The moving piece of a vacuum system's check valve has to close a 4.6 mm gas bore in a flat seat, carry a bonded rubber seal and hang in a flat spring without rubbing. With the seat as zero, the seal needs a bonding face out to 11 mm diameter at 2 mm up, the spring's hub has a 6.1 mm hole with its underside at 5.0 mm, the chamber is 15 mm wide up to 4.5 mm, and a fixed stop at 8.0 mm must end the lift after 1.5 mm. Vacuum pulls it down with 10 N, when metal and not rubber should take the load, and the spring (1.6 N/mm) should add about 0.5 N; 60 a year, baked to 120 °C.

Every height on this part does a job, so it is turned from 316L bar with all of them measured from the nose.

The nose is 6.5 mm in diameter and 2 mm long. It overlaps the gas bore by 0.95 mm all round, and 10.5 N on that ring is only 0.6 MPa. Its side also gives the rubber a second face to bond to. Above it comes a disc 14 mm wide and 1 mm thick, 0.5 mm clear of the chamber. The seal reaches 11 mm, and the bare rim outside it is where the mould can shut.

A 7.6 mm stem ends in a shoulder at 5.3 mm. That is 0.3 mm above the flat spring's underside, which bends the spring to 0.5 N when shut. The 6 mm pin passes through the hub and ends at 6.5 mm, leaving the 1.5 mm of lift. Its tip is chamfered to enter the hole.

The part in build123d (millimetres):

```python
"""Poppet."""

from build123d import *

EDGE = 0.3
VALVE_WALL = 2
LEDGE = 7
STOP_D, STOP_L = 6.5, 2  # the nose that lands on the seat
POPPET_D, POPPET_BACK, POPPET_L = 14, 3, 6.5
STEM_D, PIN_D = 7.6, 6
PRELOAD = 0.3  # height of the shoulder above the flat spring's underside
SHOULDER = LEDGE - VALVE_WALL + PRELOAD
UP = (Align.CENTER, Align.CENTER, Align.MIN)

with BuildPart() as poppet:
    with Locations((0, 0, STOP_L)):
        Cylinder(POPPET_D / 2, POPPET_BACK - STOP_L, align=UP)
        Cylinder(PIN_D / 2, POPPET_L - STOP_L, align=UP)
        Cylinder(STEM_D / 2, SHOULDER - STOP_L, align=UP)
    rims = poppet.edges().filter_by(GeomType.CIRCLE)
    chamfer([*rims.group_by(SortBy.RADIUS)[-1], rims.sort_by(Axis.Z)[-1]], EDGE)
    Cylinder(STOP_D / 2, STOP_L, align=UP)

result = poppet.part
```
